A robot's leg swings ±40° about a vertical axis, and its lower end has to turn in a fixed plastic plate. A screw holds the leg from below; tightening it must not pinch the plate.

- Plate: nominally 3 mm thick, up to 3.4 mm, with a 4.7 mm hole.
- Above the plate the leg has a round seat, 4.5 mm in diameter and 1 mm deep.
- The screw is 3 mm in diameter with a 5.6 mm pan head, and bears from below.
- The plate must not drop off the pivot, and needs some end play even at full thickness.
- Side load up to 6 N, dry, indoors.
- The owner fits it by hand from below and can take it out again.
- 6,000 a year.

The screw needs something solid to tighten against, so a flanged sleeve carries the clamp force past the plate. Free-cutting brass runs well against plastic and is turned, drilled and parted from 6 mm bar in one chucking, then nickel plated.

The length adds up from its neighbours: 1.0 mm in the seat, 3.4 mm of the thickest plate and 0.3 mm of play make 4.7 mm. The body is 4.4 mm in diameter, so it drops into the 4.5 mm seat and turns freely in the 4.7 mm hole. The bore is 3.1 mm for the screw and leaves a wall of 0.65 mm.

A flange of 5.8 mm diameter, 0.6 mm thick, overlaps the hole by 0.55 mm all round and carries the plate. It also backs the whole screw head. Bearing pressure is 6 N / (4.4 × 3 mm) = 0.45 MPa. A small chamfer leads the bush into its seat.

CAD program (FreeCAD, mm):

```python
"""Pivot bush. It goes up through the bottom plate into the hip's boss, where the pivot screw clamps it. The plate lies on its flange."""

import FreeCAD as App
import Part
from FreeCAD import Vector

BUSH_D, BUSH_L, BUSH_BORE, BUSH_CHAMFER = 4.4, 4.7, 3.1, 0.15  # the thickest sheet, 3.4, keeps 0.3 of end play on it
FLANGE_D, FLANGE_T = 5.8, 0.6

flange = Part.makeCylinder(FLANGE_D / 2, FLANGE_T, Vector(0, 0, -FLANGE_T))
bush = flange.fuse(Part.makeCylinder(BUSH_D / 2, BUSH_L)).removeSplitter()
top_edges = [e for e in bush.Edges if e.CenterOfMass.z > BUSH_L - 0.01]
bush = bush.makeChamfer(BUSH_CHAMFER, top_edges)
bore = Part.makeCylinder(BUSH_BORE / 2, BUSH_L + FLANGE_T + 2, Vector(0, 0, -FLANGE_T - 1))

result = bush.cut(bore)
Part.show(result)
```
